A steel keel under a prosthetic ankle leans sideways when the wearer steps on a slope. One of these springs on each side pushes it back. Datum: the keel's mid-plane, y outward.

- Inner end: a metal clip with its inside face at y 3. It is 31.2 mm long inside with 2 mm corner radii, and its legs reach y 8. The spring must hold the clip.
- Outer end: a wall at y 20.5, in a recess 32 mm long with 5 mm corner radii.
- The chamber is 7 mm high.
- The keel pushes the clip up to 3 mm outward, and the force there should be about 1,600 N.
- There must be no rattle at centre. Wall and clip position vary by 0.05 mm.
- Greasy, -10 to 45 °C, millions of steps.
- 40 are needed a year.

About 1,600 N in 3 mm is too stiff for soft rubber in a 7 mm chamber, so I use TPU of 95 Shore A, with a modulus of about 50 MPa still to be tested. A body of 28 × 6 mm, 18 mm long, gives 50 × 168 / 18 = 470 N/mm.

The gap is 17.5 mm, so the spring goes in with 0.5 mm of preload, well above the tolerances. At full push it is squeezed 3.5 mm, or 20%. It then swells to about 6.7 mm high, which the chamber still takes.

The inner end widens to a 31.6 mm head, 0.4 mm over the clip, so the clip grips it. The outer corners follow the recess. Milling the outline from sheet holds the free length to 0.15 mm, and no mould is needed for 40 pieces.

The model, in build123d:

```python
"""Bumper. Polyurethane of 95 Shore A, at its free length: it stands in the frame's undercut and presses its shoe on the keel"""

from build123d import *

frame_w = 45
bumper_seat_l = 32
bumper_seat_w = 41
bumper_seat_corner = 5
keel_t = 4
bumper_l, bumper_t, bumper_preload = 28, 6, 0.5
bumper_head_l, bumper_head_w, bumper_neck_r = 31.6, 4, 2.6
shoe_t = 1
shoe_bend_r = 2


def outline(corners, plane=Plane.XY):
    """A sketch through corners (x, y) or (x, y, radius)."""
    with BuildSketch() as sketch:
        Polygon(*[corner[:2] for corner in corners], align=None)
        for x, y, radius in (corner for corner in corners if len(corner) == 3):
            fillet(sketch.vertices().sort_by_distance((x, y, 0))[0], radius)
    return plane * sketch.sketch


def both_ends(corners):
    """The same, mirrored from front to back."""
    return corners + [(-x, *rest) for x, *rest in reversed(corners)]


def oblong(length, width, corner, x=0, y=0):
    """The corners of a rounded rectangle about that point."""
    return [(x + along * length / 2, y + across * width / 2, corner) for along, across in ((1, 1), (-1, 1), (-1, -1), (1, -1))]


bumper_seat_plan = oblong(bumper_seat_l, bumper_seat_w, bumper_seat_corner)
bumper_face = keel_t / 2 + shoe_t
bumper_head = [(bumper_head_l / 2, bumper_face, shoe_bend_r), (bumper_head_l / 2, bumper_face + bumper_head_w),
               (bumper_l / 2, bumper_face + bumper_head_w + (bumper_head_l - bumper_l) / 2, bumper_neck_r)]

with BuildPart() as bumper:
    extrude(outline(both_ends([*bumper_head, (bumper_l / 2, frame_w)])), bumper_t)
    extrude(outline(bumper_seat_plan, Plane((0, bumper_preload, 0))), bumper_t, mode=Mode.INTERSECT)

result = bumper.part
```
